A small piston needs a ring that keeps its metal off the cylinder's wall. Take the middle of the piston's groove as datum. The groove is 8 mm wide with a 22.9 mm root. A slot 4.3 mm wide is cut deeper into its middle and holds a magnet, so the ring is backed only on the 1.85 mm beside the slot at each end. The piston is 24.6 mm across and in one piece, and the ring has to go on over its end.

The bore is 25 mm, stainless and smooth. The ring slides 25 mm at up to 800 mm/s in air with no added oil, from -20 to 70 °C, and carries 15 N sideways. Sealing is done elsewhere. Make 50,000 a year.

With no oil in the air, PTFE is the natural choice: it slides dry on stainless. The load is light: even on the 3.5 mm or so of width that is backed, it makes 15 / (24.9 × 3.5) = 0.17 MPa. The speed is what rules out plain PTFE: 0.17 × 0.8 = 0.14 MPa·m/s is about twice what it stands dry, and it would soon wear down and let the piston touch. So the ring is of PTFE filled with about 25% carbon, which stands 0.3 MPa·m/s or more and wears far more slowly.

The ring is 1 mm thick and 24.9 mm outside, so it touches the bore before the 24.6 mm piston does. At 7.8 mm wide it bridges the magnet's slot and rests on both shoulders, with 0.2 mm of end play.

One slit lets it spring over the piston's end. The slit is 1.5 mm wide, which also takes up the 0.4 mm or so that the ring grows round its circumference at 70 °C. It slants at 30 degrees, so that no line along the bore runs through the gap for the ring's whole width.

It is turned from carbon-filled PTFE tube, inside and outside in one chucking to keep the wall even, then slit.

The model, in CadQuery:

```python
"""Wear ring."""

import cadquery as cq

BORE = 25
WEAR_D, WEAR_THICK, WEAR_WIDTH = BORE - 0.1, 1, 7.8
WEAR_GAP, WEAR_GAP_ANGLE = 1.5, 30
WEAR_GROOVE_D = WEAR_D - 2 * WEAR_THICK

ring = (
    cq.Workplane("XY", origin=(0, 0, -WEAR_WIDTH / 2))
    .circle(WEAR_D / 2)
    .circle(WEAR_GROOVE_D / 2)
    .extrude(WEAR_WIDTH)
)
gap = (
    cq.Workplane("YZ")
    .rect(WEAR_GAP, 2 * WEAR_WIDTH)
    .extrude(WEAR_D)
    .rotate((0, 0, 0), (1, 0, 0), WEAR_GAP_ANGLE)
)

result = ring.cut(gap)
```
